A solenoid valve in a spin coater's vacuum line needs a holder on the chassis tray. Origin: spindle axis at the tray's top face, z up, x to the right.

The valve is 22 mm wide and stands with its mounting face at x 94, its body to the right of that. Two 3.4 mm holes run right through it at y ±9, z 66. Its ports point along y at x 105, z 76, and carry fittings up to 16 mm across.

The tray has 5.5 mm holes at (77, ±14), reached from below. A steel base 10 mm high fills the space up to x 65. Under the valve, a hose saddle sits on the tray at (105, 10).

Valve, sensor and fittings weigh 230 g, so 2.3 N acts 11 mm from the mounting face. The valve switches with 6 N. It is inside the housing, at 10 to 40 °C room temperature. 300 a year are needed.

The hose saddle occupies the tray under the valve, so the foot has to point the other way, toward the spindle. That makes a simple angle with the valve on its outer face: one laser-cut piece of 304 with a single bend. It needs no coating.

The foot is 26 mm long and ends at x 68, 3 mm short of the steel base. Its two 6.4 mm holes take M5 clinch nuts of the hard grade for stainless sheet, so the screws can be driven from under the tray.

The upright is 74 mm high and 50 mm wide. The load is small: with the valve's 6 N it is 8.3 N x 17 mm = 141 N mm where the bend meets the foot, under 2 MPa in the sheet. Thickness is set by the valve's screws instead. They thread straight into the sheet, and 3 mm gives an M3 screw six turns, where 1.5 mm would give three. The port fittings, 16 mm across, pass the upright's face with 3 mm to spare.

CAD program (OpenSCAD, mm):

```openscad
// Valve bracket. Origin at its heel; the valve hangs on the outer face.

$fn = 96;
eps = 0.01;

CLINCH_5 = 6.4;  // self-clinching nut M5: hole
FLOOR_Z = 20;  // the tray's top face; this and VALVE_Z are heights above the bench
VALVE_Z = 96;
VALVE_HOLES = [for (y = [-9, 9]) [y, -10]];  // y, z from the ports' axis
VALVE_BRACKET_T = 3;
VALVE_BRACKET_W = 50;
VALVE_BRACKET_L = 26;
VALVE_BRACKET_H = 74;
VALVE_BRACKET_SCREWS = [for (y = [-14, 14]) [-17, y]];  // from the bracket's heel
VALVE_BRACKET_TAPS = [for (h = VALVE_HOLES) [h[0], VALVE_Z + h[1] - FLOOR_Z]];

// Points of the bend at the heel, from the foot up to the wall.
function bend(radius) = [
    for (i = [0 : $fn / 4])
        let (a = -90 + i * 360 / $fn)
        [-2 * VALVE_BRACKET_T + radius * cos(a), 2 * VALVE_BRACKET_T + radius * sin(a)]
];

// The section of the folded sheet: x, z.
module angle() {
    inner = bend(VALVE_BRACKET_T);
    polygon([
        [-VALVE_BRACKET_L, 0],
        each bend(2 * VALVE_BRACKET_T),
        [0, VALVE_BRACKET_H],
        [-VALVE_BRACKET_T, VALVE_BRACKET_H],
        each [for (i = [len(inner) - 1 : -1 : 0]) inner[i]],
        [-VALVE_BRACKET_L, VALVE_BRACKET_T]
    ]);
}

module bracket() {
    difference() {
        rotate([90, 0, 0])
            linear_extrude(VALVE_BRACKET_W, center = true)
                angle();
        for (p = VALVE_BRACKET_SCREWS)
            translate([p[0], p[1], -eps])
                cylinder(h = VALVE_BRACKET_T + 2 * eps, d = CLINCH_5);
        for (p = VALVE_BRACKET_TAPS)
            translate([-VALVE_BRACKET_T - eps, p[0], p[1]])
                rotate([0, 90, 0])
                    cylinder(h = VALVE_BRACKET_T + 2 * eps, d = 3);  // tapped M3
    }
}

bracket();
```
